The upper shell of a pool robot closes its debris tub and carries a swivelling pump head. Datum: pool floor under the head's axis, x forward, y left, z up, mm.

- Tub: 486 x 342 at the seam. Two latches, 77 wide, hook over ledges at y = ±141 to 152, z = 91.5. Two tongues, 3 x 8.6, at (±232, 0), rise to z = 93 and centre the shell.
- Filter frame: seat outline 248 x 204, top at z = 117. Hold it down and seal all round.
- Head: 161 across, underside at z = 157. It turns in a ring, 72 across and 2.3 high, standing at z = 154, with a 52 hole below. An ear on the ring, 5 across, at (36.3, 0), keeps it from turning.
- Wheels: 113 across, 41 wide, at (±145.5, ±154, 56.5); the rear pair swings 7 degrees about (-145.5, -90), left wheel backward.
- Two posts, screwed at (0, ±113), and two fin plates, screwed at (±140, ±22) and (±186, ±22), flush and from below.
- Lifting load: 70 N, up against the hole's rim.
- Trapped air must escape. Sun, chlorine, 35 °C.

This shell stays in sunlight and has many fitted surfaces, so I mould it in ASA with a 3 mm wall. The mould parts at the lower edge of the rim.

The deck is crowned lengthwise to a radius of 485 mm, which stiffens it. Six radial ribs, 1.5 mm thick at their edge, run from 43 to 118 mm radius and carry the lifting load away from the 52 mm hole. Four arches clear the wheels.

A rectangular wall hangs from the deck down to z = 117. Its edge, 1.4 mm thick, presses the filter's rim down and separates the suction side from the outer bays.

Posts and fin plates sit in sunken pockets with screw seats below, so their feet lie flush with the deck. The latch ledges carry a raised catch for the hook and a ridge beneath for the latch's springs.

Six 2.5 mm vents let air out of the deck, and grooves lead air from the outer bays over the sealing wall.

The model, in build123d:

```python
"""Cover."""

import math
from functools import cache
from build123d import *

DRAFT = 1
RIB_DRAFT = 0.6
COVER_WALL = 3
PLAY = 0.3  # between moulded pieces that move or nest
CLEAR_D = 3.3
HEAD_ROOM_D = 7.2
LUG = 2.5
PLAN = [(243, 0, 91, 14), (241.5, 34, 91, 14), (238, 63, 91, 14), (233, 88, 78, 12), (221, 106, 74, 7), (197, 124.5, 104, 4), (167, 138, 125, 3),
        (126, 151.5, 126, 3), (84, 163, 95, 2), (42, 169.5, 74, 1.5), (0, 171, 74, 1.5)]
CROWN_Z, CROWN_R, SHOULDER_Y = 159.5, 485, 62
SHOULDER_SLOPE, SHOULDER_ROUND, NOSE_SLOPE, NOSE_FROM, NOSE_RUN = 0.07, 0.004, 0.53, 110, 125
DECK_XS, DECK_YS = [0, 45, 90, 135, 180, 225, 270], [0, 25, 44, 54, 62, 71, 84, 105, 140, 190]  # stations of its sections
FLANK, FLANK_Z, FLANK_RUN, CREASE_R = [(0, 171), (42, 168.5), (84, 158.5), (126, 147), (180, 143), (280, 170)], 79, 0.58, 6
ARCH = [(34, 45), (52, 67), (73, 87), (90, 102), (110, 120), (132, 133), (153, 136.5), (179, 133), (196, 126), (212, 115), (224, 102), (234, 86), (247, 45)]
ARCH_Y, ARCH_SKEW, ARCH_FALL, VALLEY_R, SKIRT_Z = 184, 0.26, 0.1, 7, 58
SEAT_Z = 155.5
SEAT_R = 80
RIM_R = 1.2
FIN_PLATE = [(110, -60), (214, -45, 9), (214, 45, 9), (110, 60), (110, 47), (126, 43), (126, -43), (110, -47)]
FIN_PLATE_SINK, FIN_PLATE_SCREWS = 5.5, [(140, -22), (140, 22), (186, -22), (186, 22)]  # screwed from below
NOSE_POCKET, NOSE_POCKET_Z = [(226, -11.5), (238, -6.5), (238, 6.5), (226, 11.5)], 94
LOCATOR_X, LOCATOR = 232, (3.4, 9)
VENTS, VENT_D = [(80, -30), (80, 30), (0, 50)], 2.5  # the last lies under the head
PASS_D, PASS_PITCH, PASS_FLOOR, PASS_Y = 3, 5.8, 0.9, 51.5  # air passes over the suction wall
DECK_RIBS, DECK_RIB_R, DECK_RIB_Z = 6, (43, 118), 143
POST_FOOT, POST_Y, POST_Z, POST_TILT, POST_SCREW_Y = [(-16.5, 94), (16.5, 94), (11, 127), (-11, 127)], 110.5, 146.2, 24.3, 113
POST_SEAT_Z = POST_Z - 12
CHAMBER_X, CHAMBER_Y, CHAMBER_R, FILTER_Z = 124.2, 102, 3, 114  # the tub's debris chamber, and the filter's underside
FILTER_T = 3.2
CLASP_W = 77
CLASP_BACK_Y = 139
POCKET_Y, LEDGE_Y, LEDGE_Z, POCKET_EDGE = 141, 152.5, 91.5, 1.5
CATCH = [(147.6, 90.5), (151.9, 90.5), (151.8, 94.5), (149.9, 96.2), (148.5, 96.2), (147.7, 94.9)]  # on the cover's ledge
RIDGE = [(147.2, 89.5), (150.4, 87.2), (151, 87.2), (152.1, 88), (152.1, 89.5)]  # under the ledge
RING_R = 36
RING_Z = 154
DECK_HOLE_R = 26


def tan(angle):
    return math.tan(math.radians(angle))


def outline(points, inset=0.0, radius=0.0):
    """A closed outline through corners (x, y) or (x, y, radius), listed anticlockwise and moved inward by inset."""
    bends = []
    for before, here, after in zip(points[-1:] + points[:-1], points, points[1:] + points[:1]):
        at = Vector(*here[:2])
        come, go = (at - Vector(*before[:2])).normalized(), (Vector(*after[:2]) - at).normalized()
        turn = math.atan2(come.cross(go).Z, come.dot(go))
        left = Vector(-come.Y - go.Y, come.X + go.X).normalized()
        at += left * (inset / math.cos(turn / 2))
        r = here[2] if len(here) > 2 else radius
        r = r and max(r - math.copysign(1, turn) * inset, 0.3)
        reach, rise = r * abs(math.tan(turn / 2)), math.copysign(r / math.cos(turn / 2) - r, turn)
        bends.append((at - come * reach, at + left * rise, at + go * reach, r))
    edges = []
    for (start, middle, end, r), following in zip(bends, bends[1:] + bends[:1]):
        if r:
            edges.append(Edge.make_three_point_arc(start, middle, end))
        edges.append(Edge.make_line(end, following[0]))
    return Wire(edges)


def oblong(length, width, x=0.0, y=0.0):
    return [(x + i * length / 2, y + j * width / 2) for i, j in ((-1, -1), (1, -1), (1, 1), (-1, 1))]


def block(points, z0, z1, draft=DRAFT, inset=0.0, radius=0.0, plane=Plane.XY):
    """The outline at z0, drawn up or down to z1; it narrows on the way by the draft."""
    ends = ((z0, inset), (z1, inset + abs(z1 - z0) * tan(draft)))
    return Solid.make_loft([plane.offset(z) * outline(points, k, radius) for z, k in ends], ruled=True)


def lengthwise(points, x0, x1, draft=0, inset=0.0, radius=0.0):
    """An outline in y and z, drawn from x0 to x1."""
    return block(points, x0, x1, draft, inset, radius, Plane.YZ)


def brick(x0, x1, y0, y1, z0, z1):
    return Solid.make_box(abs(x1 - x0), abs(y1 - y0), abs(z1 - z0), Plane((min(x0, x1), min(y0, y1), min(z0, z1))))


def rod(start, end, d, draft=0.0):
    """A cylinder, or a cone that has the diameter d at its start and narrows by the draft."""
    way = Vector(end) - Vector(start)
    foot = Plane(start, z_dir=way)
    return Solid.make_cone(d / 2, d / 2 - way.length * tan(draft), way.length, foot) if draft else Solid.make_cylinder(d / 2, way.length, foot)


def peg(x, y, z0, z1, d, draft=RIB_DRAFT):
    return rod((x, y, z0), (x, y, z1), d, draft)


def rib(points, end, root, thick, radius=0.0):
    """A closed wall on an outline, of that thickness at its free edge."""
    return block(points, end, root, -RIB_DRAFT, -thick / 2, radius) - block(points, end, root, RIB_DRAFT, thick / 2, radius)


def under(plane, by=0.0):
    """All that lies more than a distance under a plane."""
    return plane.offset(-by) * brick(-400, 400, -400, 400, -400, 0)


def sloping(x, z, angle):
    """A plane through (x, 0, z) that falls toward +x."""
    return Plane((x, 0, z), x_dir=(1, 0, -tan(angle)), z_dir=(tan(angle), 0, 1))


def shifted(points, inset):
    """The points of an open curve, moved to its left."""
    ways = [(Vector(*b) - Vector(*a)).normalized() for a, b in zip(points[:1] + points[:-1], points[1:] + points[-1:])]
    return [(x - inset * way.Y, y + inset * way.X) for (x, y), way in zip(points, ways)]


def twice(*shapes):
    """The shapes, and their copies half a turn about z."""
    return [*shapes, *(shape.rotate(Axis.Z, 180) for shape in shapes)]


def paired(*shapes):
    """The shapes, and their mirror images on the other side."""
    return [*shapes, *(shape.mirror(Plane.XZ) for shape in shapes)]


def folds(part):
    """Each edge between two faces, with its middle, their normals (the one that looks lower first) and the angle between these, which is negative in an inside corner."""
    faces = {}
    for face in part.faces():
        for edge in face.edges():
            faces.setdefault(edge, []).append(face)
    for edge, pair in faces.items():
        if len(pair) == 2:
            first, second = normals = [face.normal_at(edge @ 0.5) for face in pair]
            yield edge, edge @ 0.5, sorted(normals, key=lambda normal: normal.Z), math.copysign(first.get_angle(second), first.cross(second).dot(edge % 0.5))


def creases(part, test):
    """The sharp edges of a part that pass a test of their middle and their two faces' normals."""
    return ShapeList(edge for edge, middle, normals, angle in folds(part) if abs(angle) > 3 and test(middle, *normals))


def ring_of(shape, count, start=0):
    return [shape.rotate(Axis.Z, start + 360 * k / count) for k in range(count)]


POST_PLANE = Plane((0, POST_Y, POST_Z), x_dir=(1, 0, 0), z_dir=(0, tan(POST_TILT), 1))


def crown(x):
    return CROWN_Z - CROWN_R + math.sqrt(CROWN_R**2 - x * x)


def chord(x0, x1, drop=0.0):
    """The plane through the deck at x0, and through a point that far under it at x1."""
    return sloping(x0, crown(x0), math.degrees(math.atan2(crown(x0) - crown(x1) + drop, x1 - x0)))


FIN_PLATE_FLOOR = chord(FIN_PLATE[0][0], FIN_PLATE[1][0]).offset(-FIN_PLATE_SINK)


def deck_z(x, y):
    """The deck is crowned along its length; its shoulders fall faster toward nose and tail."""
    out = max(abs(y) - SHOULDER_Y, 0)
    return crown(x) - (SHOULDER_SLOPE + NOSE_SLOPE * (max(abs(x) - NOSE_FROM, 0) / NOSE_RUN) ** 2.4) * out - SHOULDER_ROUND * out * out


def closed(points, *corners, steps=None):
    """A spline through the points, closed by straight lines over the corners."""
    rest = [points[-1], *corners, points[0]]
    return Wire([Edge.make_spline(points, parameters=steps), *(Edge.make_line(a, b) for a, b in zip(rest, rest[1:]))])


def lengths(points):
    return [sum(map(math.dist, points[:k], points[1:])) for k in range(len(points))]


def both_ways(values):
    return [-v for v in values[:0:-1]] + values


@cache
def below_cover(depth):
    """All that lies more than depth under the cover's outside."""
    def section(x):
        slope = lambda y: math.hypot(deck_z(x + 1, y) - deck_z(x - 1, y), deck_z(x, y + 1) - deck_z(x, y - 1)) / 2
        ys = both_ways(DECK_YS)
        return closed([(x, y, deck_z(x, y) - depth * math.hypot(1, slope(y))) for y in ys], (x, ys[-1], -200), (x, ys[0], -200), steps=ys)

    def flank(z):
        line = [(-x, y) for x, y in FLANK[:0:-1]] + FLANK
        points = [(x, y - (z - FLANK_Z) * FLANK_RUN, z) for x, y in shifted(line, -depth * math.hypot(1, FLANK_RUN))]
        return closed(points, (line[-1][0], 300, z), (line[0][0], 300, z), steps=lengths(line))

    on_top = lambda at, low, high: low.Z > 0.01
    profile = [(x, ARCH_Y, z) for x, z in shifted(ARCH, -depth)]
    arch = Solid.extrude(Face(closed(profile, steps=lengths(ARCH))), Vector(-ARCH_SKEW, -1, -ARCH_FALL) * (ARCH_Y - SHOULDER_Y))
    with BuildPart() as skin:
        add(Solid.make_loft([section(x) for x in both_ways(DECK_XS)]))
        add(paired(Solid.make_loft([flank(30), flank(170)], ruled=True)), mode=Mode.SUBTRACT)
        add(brick(-260, 260, -ARCH_Y + 2, ARCH_Y - 2, SKIRT_Z, 200), mode=Mode.INTERSECT)
        fillet(creases(skin.part, on_top), CREASE_R - depth)
        add(twice(*paired(arch & brick(0, 260, 0, ARCH_Y - 2, SKIRT_Z, 200))))
        fillet(creases(skin.part, on_top), VALLEY_R + depth)
    return skin.part


def plan(z, inset):
    """The body's outline at a height; inset gives how far a point of it moves in, from the seam's height and the tuck there."""
    rows = [(x, -y, *rest) for x, y, *rest in PLAN[:0:-1]] + PLAN
    corners = [row[:2] for row in rows]
    points = [(x + (xs - x) * inset(*rest), y + (ys - y) * inset(*rest), z) for (x, y, *rest), (xs, ys) in zip(rows, shifted(corners, 1))]
    points[0], points[-1] = (0, *points[0][1:]), (0, *points[-1][1:])
    return Wire(twice(Edge.make_spline(points, [(1, 0, 0), (-1, 0, 0)], parameters=lengths(corners), scale=False)))


def plate_seat_z(x):
    """Where a fin plate's boss at x ends."""
    return round(crown(x)) - 14


def cover_pockets(grow=0.0):
    """What is sunk into the cover from above, grown by a wall."""
    sunk = [block(FIN_PLATE, 95, 160, -RIB_DRAFT, 0.1 - grow, 2.5) - under(FIN_PLATE_FLOOR, grow),
            block(POST_FOOT, 125, 165, -DRAFT, 0.1 - grow, 1.5) - under(POST_PLANE, LUG + grow),
            block(NOSE_POCKET, NOSE_POCKET_Z - grow, 112, -16, -0.7 * grow) & brick(0, 239.3 if grow else 260, -40, 40, 0, 120),
            block(oblong(CLASP_W + 1, 50, 0, POCKET_Y + 25), LEDGE_Z - grow, 140, -DRAFT, -grow, 1),
            *(peg(x, y, plate_seat_z(x) - grow * LUG / COVER_WALL, 150, HEAD_ROOM_D + 1.3 * grow, -RIB_DRAFT) for x, y in FIN_PLATE_SCREWS),
            peg(0, POST_SCREW_Y, POST_SEAT_Z - grow * LUG / COVER_WALL, 150, HEAD_ROOM_D + 1.3 * grow, -RIB_DRAFT)]
    seat = peg(0, 0, SEAT_Z - grow, 162, 2 * (SEAT_R + grow), -70) + peg(0, 0, RING_Z - grow, 160, 2 * (RING_R + PLAY + grow), -DRAFT)
    return [*twice(*sunk), seat]


def air_passes():
    """Under a post's foot and the horns of a fin plate, grooves lead the air of the outer bays over the suction wall: their places and floors."""
    return [(Location((0, CHAMBER_Y, 0), 90), POST_PLANE.offset(-LUG)), *((Pos(CHAMBER_X, s * PASS_Y), FIN_PLATE_FLOOR) for s in (-1, 1))]


rim = Solid.make_loft([plan(z, lambda seam, tuck: (z - seam) * tan(2) - 0.3) for z in (SKIRT_Z + 2, 165)], ruled=True)
with BuildPart() as room:
    add(below_cover(COVER_WALL))
    add(cover_pockets(COVER_WALL), mode=Mode.SUBTRACT)
    # this wall presses the filter down and shuts the suction side off
    add(rib(oblong(2 * CHAMBER_X, 2 * CHAMBER_Y), FILTER_Z + FILTER_T, 160, 1.4, CHAMBER_R), mode=Mode.SUBTRACT)
    inner, outer = DECK_RIB_R
    add(ring_of(block(oblong(outer - inner, 1.5, (inner + outer) / 2), DECK_RIB_Z, 160, -RIB_DRAFT), DECK_RIBS), mode=Mode.SUBTRACT)
with BuildPart() as cover:
    add(rim & below_cover(0))
    fillet(creases(cover.part, lambda at, low, high: abs(low.Z) < 0.15 and high.Z > 0.2), RIM_R)
    add(cover_pockets(), mode=Mode.SUBTRACT)
    fillet(creases(cover.part, lambda at, low, high: abs(at.X) < CLASP_W and abs(at.Y) > CLASP_BACK_Y and at.Z > LEDGE_Z + 2 and abs(low.Z) < 0.05 and high.Z > 0.3), POCKET_EDGE)
    add(room.part, mode=Mode.SUBTRACT)
    add(twice(block(oblong(CLASP_W + 0.9, 40, 0, LEDGE_Y + 20), 60, 140, -RIB_DRAFT)), mode=Mode.SUBTRACT)  # notches for the clasps
    for bead in (CATCH, RIDGE):
        add(twice(lengthwise(bead, -40, 40) & block(oblong(CLASP_W - 5, 20, 0, LEDGE_Y), LEDGE_Z - 5, 100, -RIB_DRAFT if bead is RIDGE else DRAFT)))
    for place, floor in air_passes():
        groove = place * block(oblong(PASS_PITCH + PASS_D + 0.6, PASS_D + 0.6), 160, 120, 0, radius=1) - under(floor, COVER_WALL - PASS_FLOOR)
        add(twice(*(cut & under(floor, -0.5) for cut in (groove, *(place * peg(s * PASS_PITCH / 2, 0, 120, 160, PASS_D, 0) for s in (-1, 1))))), mode=Mode.SUBTRACT)
    add(peg(RING_R + PLAY, 0, RING_Z, 160, 5 + 2 * PLAY), mode=Mode.SUBTRACT)  # clocks the smoothing ring
    holes = [peg(x, y, plate_seat_z(x) - 5, plate_seat_z(x) + 1, CLEAR_D, 0) for x, y in FIN_PLATE_SCREWS]
    holes += [peg(0, POST_SCREW_Y, POST_SEAT_Z - 5, POST_SEAT_Z + 1, CLEAR_D, 0), *(peg(x, y, 140, 160, VENT_D, 0) for x, y in VENTS)]
    holes += [block(oblong(*LOCATOR, LOCATOR_X), NOSE_POCKET_Z - 5, NOSE_POCKET_Z + 1, 0, -2 * PLAY, 1)]
    add([*twice(*holes), peg(0, 0, 145, 160, 2 * DECK_HOLE_R, 0)], mode=Mode.SUBTRACT)

result = cover.part
```
